Two electron gun hearths and a thickness monitor in a vacuum system need cooling water. One part on the frame must share out the supply and collect the returns.

- Flow: 5 l/min for each hearth and 0.3 l/min for the monitor, at 4 bar. Water arrives at 20 °C and returns at up to 29 °C.
- Supply and drain: one G1/4 coupling each, thread 9 mm long.
- Consumers: three feeds and three returns, all leaving upward through G1/8 fittings with threads 6 mm long. The largest, a flow switch, has a 17 mm hexagon and needs a spanner.
- Mounting: on the flat top of a 50 mm wide steel tube, by two M4 screws on the tube's centre line, 220 mm apart. Their rivet nuts have heads 9 mm across that stand 1 mm proud.
- Quantity: five a year.

Feed and return can share one bar if their galleries never meet. I use 36 mm square brass, sawn to 250 mm. C360 cuts clean pipe threads, and it suits fresh water and brass fittings.

An 11.8 mm gallery is drilled 100 mm deep from each end, which leaves 50 mm of solid metal between feed and return. The full 10.3 l/min runs at 172,000 mm³/s / 109 mm² = 1.6 m/s. Each gallery's mouth is tapped G1/4, 12 mm deep.

Three G1/8 ports drop into each gallery, 25 mm apart. A 17 mm hexagon is 19.6 mm over its corners, so neighbours clear each other by at least 5 mm.

The galleries lie 17 mm to one side of the screw line, because the screws stand within their length; more than 8 mm of brass stays between hole and water. Under each screw a seat 10 mm across and 1 mm deep swallows the rivet nut's head, so the bar lies flat on the tube.

CAD program (build123d, mm):

```python
"""Water manifold. A feed gallery from one end and a return gallery from the other."""

from build123d import *

CLEAR = {2: 2.4, 2.5: 2.9, 3: 3.4, 4: 4.4, 5: 5.5, 6: 6.7, 8: 8.4, 10: 11, 12: 14, 20: 22}
BASE, CUT = (Align.CENTER, Align.CENTER, Align.MIN), Mode.SUBTRACT


def rod(d, a, b, mode=Mode.ADD):
    a, b = Vector(a), Vector(b)
    with Locations(Plane(a, z_dir=b - a)):
        Cylinder(d / 2, (b - a).length, align=BASE, mode=mode)


def drill(d, a, b):
    rod(d, a, b, CUT)


def disc(d, z0, z1, *at, mode=Mode.ADD):
    with Locations(*[(x, y, z0) for x, y in at or [(0, 0)]]):
        Cylinder(d / 2, z1 - z0, align=BASE, mode=mode)


def bore(d, z0, z1, *at):
    disc(d, z0, z1, *at, mode=CUT)


G18 = (9.73, 0.907)
MANIFOLD_YS = (250, 470)
RIVET_HEAD_D = 9
RIVET_HEAD_T = 1
MANIFOLD_L = 250
MANIFOLD_H = 36
MANIFOLD_SCREW_X = -9
GALLERY_X = 8
GALLERY_Z = 14
MANIFOLD_PORTS, G14 = (-80, -55, -30, 30, 55, 80), (13.16, 1.337)  # three feeds and three returns; G1/4

with BuildPart() as manifold:
    Box(MANIFOLD_H, MANIFOLD_L, MANIFOLD_H, align=BASE)
    for side in (-1, 1):
        for d, deep in ((11.8, 100), (G14[0], 12)):
            drill(d, *[(GALLERY_X, side * (MANIFOLD_L / 2 - y), GALLERY_Z) for y in (deep, 0)])
    for d, floor in ((8.8, GALLERY_Z), (G18[0], MANIFOLD_H - 8)):
        bore(d, floor, MANIFOLD_H, *[(GALLERY_X, y) for y in MANIFOLD_PORTS])
    for d, top in ((CLEAR[4], MANIFOLD_H), (RIVET_HEAD_D + 1, RIVET_HEAD_T)):
        bore(d, 0, top, *[(MANIFOLD_SCREW_X, y - sum(MANIFOLD_YS) / 2) for y in MANIFOLD_YS])

result = manifold.part
```
